- Roof of a plug-in obstacle sensor on a toy drone; holds its dark dome and shields its receiver.
- Datum: turret axis on the circuit board's top face; z up, mm.
- Base: rim at z 6.2, a rounded oval of 34 × 27.4 with a 1 mm wall.
- Receiver on the axis: 3.1 across, on legs up to z 7.9, lens top at z 14. It must see out through the dome only.
- Dome: 5.4 across, foot at z 7.9, top at z 15.3.
- Four infrared emitters at z 2.6 face outward, 10.2 fore and aft and 6.9 to each side. None of their light may reach the receiver inside.
- Thread-forming screws, 1.4 across, come up through the board at x −5, y ±5.6 and end at z 3.2.
- Knocked and pulled by hand; dry.
- Yearly need: 150,000.

Stray light drives the inside. A tube 5.7 mm across hangs from the roof and bears on the board, so opaque ABS walls in the receiver's legs and little light can come up past them. Its 3.4 mm bore narrows slightly upward and still lets the 3.1 mm body through as the lid goes on.

Above it a socket 1.1 mm deep takes the dome, which is glued in. The socket's thick wall keeps light from entering round the dome's foot. The roof is sunk 0.9 mm round it.

Two bosses reach down to the board, so the same two screws clamp base, board and lid together. A low lip enters the base's rim and lines up the seam.

The lid is moulded with its parting at the seam. Tube, bosses and lip all point down and draw together.

The model, in FreeCAD:

```python
"""Turret lid. Heights are the drone's: the board's top face, z 0 in the brief, lies at z 52.9 here."""

import math
import FreeCAD as App
import Part
from FreeCAD import Vector

THIN = 1.0
LEAD_IN = 0.3
DRAFT, RIB_DRAFT, NO_DRAFT_TO = 1.0, 0.6, 3.0
SCREW_PILOT = 1.1
BOSS_D = 3.2
TURRET_SEAM = 59.1
TURRET_TOP = 62.8
TURRET_PLAN = (17, 13.7, 2.2)
TURRET_CROWN = (12.5, 9.3, 2.6)
TURRET_RECESS = (9, 6.8, 3.5)
RECESS_DEPTH = 0.9
DOME_D = 5.4
SCREEN_D, SCREEN_BORE, LID_T = 5.7, 3.4, 1.1  # the lid's tube walls the receiver off, down to the board
TURRET_BOARD, TURRET_BOARD_Z, TURRET_SCREWS = (22, 17, 0.8), 52.1, [(-5, -5.6), (-5, 5.6)]


def tan(degrees):
    return math.tan(math.radians(degrees))


def peg(x, y, d, z0, z1, draft=RIB_DRAFT):
    """A round boss, or the pin of a hole, that is d across at z0 and narrows toward z1."""
    base, axis, high = Vector(x, y, z0), Vector(0, 0, z1 - z0), abs(z1 - z0)
    if high <= NO_DRAFT_TO or not draft:
        return Part.makeCylinder(d / 2, high, base, axis)
    return Part.makeCone(d / 2, d / 2 - high * tan(draft), high, base, axis)


def turned(points, x, y, z0, z1):
    """A profile of (r, z) points, revolved about z, that stands on z0 and points toward z1."""
    outline = Part.makePolygon([Vector(r, 0, z) for r, z in points + points[:1]])
    solid = Part.Face(outline).revolve(Vector(0, 0, 0), Vector(0, 0, 1), 360)
    turn = App.Rotation(Vector(1, 0, 0), 0 if z1 > z0 else 180)
    return solid.transformed(App.Placement(Vector(x, y, z0), turn).toMatrix())


def spigot(x, y, d, z0, z1, draft=RIB_DRAFT, lead=LEAD_IN):
    """A peg with a lead-in chamfer on its end at z1."""
    high = abs(z1 - z0)
    end = d / 2 - high * tan(draft) * (high > NO_DRAFT_TO)
    return turned([(0, 0), (d / 2, 0), (end, high - LEAD_IN), (end - lead, high), (0, high)], x, y, z0, z1)


def bore(x, y, d, z0, z1, draft=RIB_DRAFT, lead=LEAD_IN):
    """The pin of a hole with a lead-in chamfer at its mouth, z0."""
    high = abs(z1 - z0)
    end = d / 2 - high * tan(draft) * (high > NO_DRAFT_TO)
    return turned([(0, 0), (d / 2 + lead, 0), (d / 2, LEAD_IN), (end, high), (0, high)], x, y, z0, z1)


def oval(plan, z, inset=0.0):
    """A rounded square (half length, half width, fullness) as one smooth curve."""
    a, b, n = plan[0] - inset, plan[1] - inset, plan[2]
    reach = lambda t: (abs(math.cos(t)) ** n + abs(math.sin(t)) ** n) ** (-1 / n)
    turns = [(k + 4) * math.tau / 32 for k in range(32)]
    points = [Vector(a * reach(t) * math.cos(t), b * reach(t) * math.sin(t), z) for t in turns]
    curve = Part.BSplineCurve()
    curve.interpolate(Points=points, PeriodicFlag=True, Parameters=[float(k) for k in range(33)])
    return Part.Wire([curve.toShape()])


def ovals(*levels):
    return Part.makeLoft([oval(*level) for level in levels], True, True)


def boss(x, y, joint, top, depth=4.6, pilot=SCREW_PILOT):
    """A screw boss that hangs from top down to joint: its body, and its pilot hole."""
    return spigot(x, y, BOSS_D - 0.1 + 2 * (top - joint) * tan(DRAFT), top, joint, DRAFT, 0.2), peg(x, y, pilot, joint, joint + depth, 0)


def lid_room():
    inner = (TURRET_CROWN[0] + 0.2, TURRET_CROWN[1] + 0.1, 2.4)
    return ovals((TURRET_PLAN, TURRET_SEAM - 3, 2), (TURRET_PLAN, TURRET_SEAM, 2), (inner, TURRET_TOP - RECESS_DEPTH - LID_T))


DOME_Z, TURRET_BOARD_TOP = TURRET_TOP - RECESS_DEPTH - LID_T, TURRET_BOARD_Z + TURRET_BOARD[2]


def make_turret_lid():
    part = ovals((TURRET_PLAN, TURRET_SEAM), (TURRET_PLAN, TURRET_SEAM + 0.3), (TURRET_CROWN, TURRET_TOP))
    part = part.fuse(ovals((TURRET_PLAN, TURRET_SEAM, THIN + 0.1), (TURRET_PLAN, TURRET_SEAM - 0.5, THIN + 0.1), (TURRET_PLAN, TURRET_SEAM - 0.5 - LEAD_IN, THIN + 0.1 + LEAD_IN)))
    part = part.cut(lid_room())
    part = part.cut(ovals((TURRET_RECESS, TURRET_TOP + 0.1), (TURRET_RECESS, TURRET_TOP - RECESS_DEPTH, 0.2)))
    # The dome stands in an opaque socket, and the receiver in a tube that bears on the board
    part = part.fuse(peg(0, 0, DOME_D + 2 * LID_T, DOME_Z + 0.5, DOME_Z - LID_T))
    part = part.fuse(peg(0, 0, SCREEN_D, DOME_Z - LID_T, TURRET_BOARD_TOP))
    part = part.cut(bore(0, 0, DOME_D + 0.06, TURRET_TOP - RECESS_DEPTH, DOME_Z))
    part = part.cut(bore(0, 0, SCREEN_BORE, TURRET_BOARD_TOP, DOME_Z))
    for x, y in TURRET_SCREWS:
        body, hole = boss(x, y, TURRET_BOARD_TOP, TURRET_TOP - RECESS_DEPTH - 0.5)
        part = part.fuse(body).cut(hole)
    return part.removeSplitter()


result = make_turret_lid()
Part.show(result)
```
